- Guards a short toothed belt and two pulleys on top of a robot's lifting unit; comes off to set the belt.
- Datum: underside of the 8 mm motor plate, on the belt's centre line; y back from the front pulley's axis, z up.
- Pulleys: 23 across, at y 0 and 70.5, top at z 27.
- Motor screw heads on the plate: out to x ±27.6 and back to y 99 when the belt is tight.
- Plate's rear face at y 100, with M3 threads at x −16 and −5, z 4. A tail runs on rearward from x 2.5 to 37.
- A fixed cover closes the front at y −30, up to z 30.
- Air fittings stand on the plate at x −34 and beyond.
- A sensor cable, 2.5 mm thick, rises from the plate at x −32, y −18.
- Keeps out fingers and glue drips; no other load.
- One per robot, 200 a year.

The front is already closed, so lid, two sides and back are enough, and they fold from one piece. I take 1.5 mm 5052 sheet, laser-cut and bent with a 1.5 mm inside radius.

The motor's screw heads set the width, not the pulleys: 57 mm inside leaves 0.9 mm beside them. The 60 mm outside still passes the air fittings by 4 mm, but the sensor cable by only 0.75 mm, so the cut edges must be deburred. The lid's underside at 28.5 mm clears the pulleys by 1.5 mm.

Sides end 0.5 mm above the plate, so that the hood rests on nothing and can't rattle there. The bend to the back and the play at the screws decide whether that holds. The hood reaches 131 mm forward from the bend, and the usual tolerance of 1° moves the front by 2.3 mm, enough to set a side on the plate. So the drawing must ask for a gap of 0.3 to 1 mm at the front with the hood screwed on, set by hand at that bend. The two screws stand only 11 mm apart in 3.4 mm holes, which lets the hood tilt by 2° and drop its right side by 1.5 mm. So each time it goes on, 0.5 mm shims must lie under the rear ends of both sides until the screws are tight. The side walls stop short of the back, which leaves the corners open for bending without welds. Only the back reaches down, as a tab against the plate's rear face with two screws. It ends at x 1, beside the tail. Two screws out, and the belt is free.

CAD program (build123d, mm):

```python
"""Z hood. Lid, two sides and back of one sheet over the Z belt; the outside of its back lies on y = 0."""

import math
from build123d import *

CLEAR = {3: 3.4, 4: 4.5, 5: 5.5, 6: 6.6}
SHEET = 1.5  # also the inside bend radius
Z_BOTTOM = 284
Z_CAP_T = 10
Z_HOUSING_L = 264
Z_PLATE_T = 8
Z_TOP = 588
Z_FRONT = -30
Z_HOUSING_Z = Z_BOTTOM + Z_CAP_T
Z_PLATE_Z = Z_HOUSING_Z + Z_HOUSING_L
Z_PLATE_REAR = 100
HOOD_HALF, HOOD_BACK_HALF, HOOD_TAB_X, HOOD_SCREW_X, HOOD_GAP = 30, 25.5, 1, (-16, -5), 0.5
HOOD_H = Z_TOP - Z_PLATE_Z
UP = (0, 0, 1)
RIGHT = (1, 0, 0)
LEFT = (-1, 0, 0)
BACK = (0, 1, 0)
FRONT = (0, -1, 0)
ADD, CUT = Mode.ADD, Mode.SUBTRACT
HANG = (Align.CENTER, Align.CENTER, Align.MAX)


def facing(side, points):
    """Places on a face that looks toward side."""
    return [Location(Plane(p, z_dir=side)) for p in points]


def both_sides(half):
    """A symmetric outline from its right half."""
    return half + [(-x, y) for x, y in reversed(half)]


def block(x0, x1, y0, y1, z0, z1, mode=ADD):
    with Locations(((x0 + x1) / 2, (y0 + y1) / 2, (z0 + z1) / 2)):
        Box(abs(x1 - x0), abs(y1 - y0), abs(z1 - z0), mode=mode)


def holes(side, points, d, depth, sink=0):
    with Locations(*facing(side, points)):
        Cylinder(d / 2, depth, align=HANG, mode=CUT)
        if sink:
            Cone(d / 2, sink / 2, (sink - d) / 2, align=HANG, mode=CUT)


def outline(points, r=0, radii=None, voids=()):
    """A polygon with corners of radius r; radii gives single corners their own."""
    with BuildSketch() as sketch:
        for loop in (points, *voids):
            turn = sum(a[0] * b[1] - a[1] * b[0] for a, b in zip(loop, loop[1:] + loop[:1]))
            Polygon(*(loop if turn > 0 else loop[::-1]), align=None, mode=ADD if loop is points else CUT)
        wanted = {p: (radii or {}).get(p, r) for loop in (points, *voids) for p in loop}
        for size in sorted(set(wanted.values()) - {0}, reverse=True):
            fillet([v for v in sketch.vertices() if any(s == size and math.dist(p, (v.X, v.Y)) < 1e-6 for p, s in wanted.items())], size)
    return sketch.sketch


def pad(sketch, start, end, along="z", mode=ADD):
    """Extrudes a sketch between two levels: an x-y sketch along z, an x-z sketch along y, a y-z sketch along x."""
    plane, way = {"z": (Plane.XY.offset(start), UP), "y": (Plane.XZ.offset(-start), BACK), "x": (Plane.YZ.offset(start), RIGHT)}[along]
    extrude(plane * sketch, amount=end - start, dir=way, mode=mode)


def angle_section(a, b, t):
    """Bent sheet with its outer corner at the origin: one leg a to the right, one leg b down."""
    return outline([(0, 0), (a, 0), (a, -t), (t, -t), (t, -b), (0, -b)], radii={(0, 0): 2 * t, (t, -t): t})


depth, low = Z_PLATE_REAR - Z_FRONT + SHEET - HOOD_GAP, Z_PLATE_T + HOOD_GAP
with BuildPart() as hood:
    half = [(HOOD_HALF, HOOD_H), (HOOD_HALF, low), (HOOD_HALF - SHEET, low), (HOOD_HALF - SHEET, HOOD_H - SHEET)]
    pad(outline(both_sides(half), radii={(s * x, z): r for s in (-1, 1) for (x, z), r in ((half[0], 2 * SHEET), (half[3], SHEET))}), -depth, -5, "y")
    extrude(Plane((0, 0, HOOD_H), FRONT, LEFT) * angle_section(depth, HOOD_H, SHEET), amount=HOOD_BACK_HALF, both=True)
    block(HOOD_TAB_X, HOOD_HALF, -SHEET, 0, 0, low, CUT)  # clears the motor plate's tail
    holes(BACK, [(x, 0, Z_PLATE_T / 2) for x in HOOD_SCREW_X], CLEAR[3], SHEET)

result = hood.part
```
